Two of these on one live axle guide a rubber track round its front lower corner. Distances count outward from the track's middle plane.

The track's guide teeth reach 41 mm. Its unbroken running lane goes from 62 to 90 mm, and its inner face runs 63 mm from the axle's centre. The axle is 20 mm, a slip fit, and ends at 61.5 mm. The bearing's face is at 41.5 mm and its inner ring is 27 mm across. The disc is clamped against that ring by a washer 32 mm across and 4.8 mm thick, under an M8 button screw with a head 4.4 mm high.

A hub cap of 58 mm covers this, with a spigot 32.8 x 1.5 mm and four M5 screws on a 44 mm circle, which reach 10 mm past its seat.

Kerbs and track tension load each disc with up to 1.3 kN. Grit, mud and water. 240 a year.

The disc has to reach in to the bearing, yet stay off the guide teeth. So the tread, 126 mm across, runs from 49 to 77 mm. That is 8 mm clear of the teeth, with 13 mm of flat tread on the unbroken lane. Only a boss of 26.5 mm goes on inward, and it touches nothing but the bearing's inner ring.

I turn it from 6061-T6, which is light and doesn't rust. The bore is reamed to 20 mm. It is masked when the rest is powder coated, and so are the boss's end, the pocket with its seat, and the M5 threads. Powder on the clamped faces would creep and slacken the screw, and a coat of 0.08 mm in the pocket would take 0.16 mm of the 0.2 mm play that the cap's spigot has there. The load lies 17 mm off the bore's middle and makes 1,300 / 400 x (1 + 6 x 17 / 20) = 20 MPa at its edge.

A pocket of 33 mm sinks the washer to a seat at 62 mm. The axle stops 0.5 mm short of it, so the screw clamps the disc and not the axle. The pocket also centres the cap. The four M5 threads are 13 mm deep for 10 mm of screw.

CAD program (CadQuery, mm):

```python
"""Lower disc."""

import cadquery as cq

PLATE = 4.76
BREAK = 0.5  # lead-in chamfer
LOWER_WHEEL = (338, 107, 63)
CARRIAGE_IN = 36.7
CARRIAGE_OUT = CARRIAGE_IN + PLATE
DISC_IN, DISC_OUT, DISC_RECESS, DISC_SEAT = 49, 77, 3, 62
CAP_SCREW_R = 22
END_WASHER_D = 32

radius = LOWER_WHEEL[2]
rim = 10
bore = 20
boss = 26.5
start = CARRIAGE_OUT

floor, pocket = DISC_OUT - DISC_RECESS, END_WASHER_D / 2 + 0.5
disc = (
    cq.Workplane("XZ")
    .polyline([
        (bore / 2, start + BREAK),
        (bore / 2 + BREAK, start),
        (boss / 2, start),
        (boss / 2, DISC_IN),
        (radius - 2, DISC_IN),
        (radius, DISC_IN + 2),
        (radius, DISC_OUT - 2),
        (radius - 2, DISC_OUT),
        (radius - rim, DISC_OUT),
        (radius - rim - 2, floor),
        (pocket, floor),
        (pocket, DISC_SEAT),
        (bore / 2, DISC_SEAT),
    ])
    .close()
    .revolve(360, (0, 0, 0), (0, 1, 0))
)

screws = cq.Workplane("XY", origin=(0, 0, floor)).polarArray(CAP_SCREW_R, 0, 360, 4)
disc = disc.cut(screws.circle(2.5).extrude(-13))  # M5
disc = disc.cut(screws.circle(2.1).extrude(-16))

result = disc
```
